A heavy ring-shaped coil is held against the back of a case by one M10 bolt through its middle. This part spreads the bolt's force over the coil's front.
- Coil: bore 60, its mouth rounded to a radius of 18.5. Nominal height 126, but anything from 115 to 132 must be accepted.
- Between coil and part lies a silicone ring, 136 outside, 96 inside, 3 thick.
- The force is 1.3 kN, along the bolt.
- An insulating bush, 13 across, passes through the part. On the bolt in front of it sit the bush's flange (30 across, 2 thick), a spring washer (1) and a nut (8.4).
- The inside of the cover is 18 in front of a nominal coil at the axis, and 15 at a radius of 68.
- Cooling air must flow out of the bore. No hole may admit a 12 mm finger.
- Yearly need: 2,400.

A flat disc fails on depth. Ring, 2 mm disc, bush flange, washer and nut add up to 16.4 mm, and the tallest coil leaves only 12. So I dish the middle 20 mm into the bore, and the nut ends up behind the coil's front face. The cone narrows from 80 to a floor of 38 and stays clear of the rounded mouth.

The rim is flat out to 136 and covers the silicone ring, which sees 1,300 N on 7,290 mm², or 0.18 MPa.

Ten holes of 11 in the cone let the air out and keep a finger from entering. Between them 75 mm of the circumference remains; at 2 mm thick and a slope of 44°, the cone carries the clamp force at about 13 MPa.

The knee between cone and rim is worked much harder. The silicone ring presses at a mean radius of 58.6, which is 18.6 outside the cone's top at 40. That bends the knee with 1,300 × 18.6 / (2π × 40) = 96 N·mm per mm, or 144 MPa at 2 mm thick; the rim's stiffness as a ring brings this down to about 130 MPa. Soft DC01 may yield from 140 MPa, and spinning hardens it, so the disc holds, but with little to spare: the sheet must not get thinner than 2 mm.

DC01 spins well over a simple mandrel, which suits 2,400 a year better than a press tool. The disc is then drilled, with 13.5 in the middle for the bush, and zinc-plated.

The model, in FreeCAD:

```python
"""Clamp disc. The lock nut is run down until the disc spring lies flat, which gives 1.3 kN on a coil of any height from 115 to 132.

z = 0 is the back of the dish's floor, 17 behind the coil's front face; z points toward the cover.
"""

import math
import FreeCAD as App
import Part
from FreeCAD import Vector

DISC_D, DISC_T, DISH_D, DISH_FLOOR_D, DISH_DEEP = 136, 2, 80, 38, 20
DISH_VENT_COUNT, DISH_VENT_D = 10, 11  # too small for a finger
BUSH_HOLE = 13.5
DISH_SLOPE = math.degrees(math.atan2(2 * DISH_DEEP, DISH_D - DISH_FLOOR_D))
DISH_VENTS = [
    App.Placement(Vector(), App.Rotation(Vector(0, 0, 1), (180 + 360 * i) / DISH_VENT_COUNT))
    * App.Placement(Vector((DISH_D + DISH_FLOOR_D) / 4, 0, DISH_DEEP / 2), App.Rotation(Vector(0, 1, 0), -DISH_SLOPE))
    for i in range(DISH_VENT_COUNT)
]


def rounded_line(points, ways, radii):
    """Edges through the points, with an arc at each inner point."""
    edges = []
    start = points[0]
    for p, a, b, r in zip(points[1:], ways, ways[1:], radii):
        half = a.getAngle(b) / 2
        reach = r * math.tan(half)
        first, last = p - a * reach, p + b * reach
        middle = p + (b - a).normalize() * (r / math.cos(half) - r)
        edges.append(Part.LineSegment(start, first).toShape())
        edges.append(Part.Arc(first, middle, last).toShape())
        start = last
    edges.append(Part.LineSegment(start, points[-1]).toShape())
    return edges


def bent_strip(points, t, radius):
    """Section of bent sheet. One face runs through the points and the metal lies to their left."""
    near = [Vector(x, 0, z) for x, z in points]
    ways = [(b - a).normalize() for a, b in zip(near, near[1:])]
    lefts = [Vector(-way.z, 0, way.x) for way in ways]
    far = [p + (a + b) * (t / (1 + a.dot(b))) for p, a, b in zip(near, lefts[:1] + lefts, lefts + lefts[-1:])]
    turns_left = [a.x * b.z - a.z * b.x > 0 for a, b in zip(ways, ways[1:])]
    near_edges = rounded_line(near, ways, [radius + t if left else radius for left in turns_left])
    far_edges = rounded_line(far, ways, [radius if left else radius + t for left in turns_left])
    end = Part.LineSegment(near[-1], far[-1]).toShape()
    start = Part.LineSegment(far[0], near[0]).toShape()
    return Part.Face(Part.Wire(near_edges + [end] + far_edges[::-1] + [start]))


def dish_section():
    return bent_strip([(0, 0), (DISH_FLOOR_D / 2, 0), (DISH_D / 2, DISH_DEEP), (DISC_D / 2, DISH_DEEP)], DISC_T, 4 * DISC_T)


hole = BUSH_HOLE

dish = dish_section().revolve(Vector(0, 0, 0), Vector(0, 0, 1), 360)
dish = dish.cut(Part.makeCylinder(hole / 2, 3 * DISC_T, Vector(0, 0, -DISC_T)))
vent = Part.makeCylinder(DISH_VENT_D / 2, 4 * DISC_T, Vector(0, 0, -2 * DISC_T))
dish = dish.cut([vent.transformed(spot.toMatrix()) for spot in DISH_VENTS])

result = dish
Part.show(result)
```
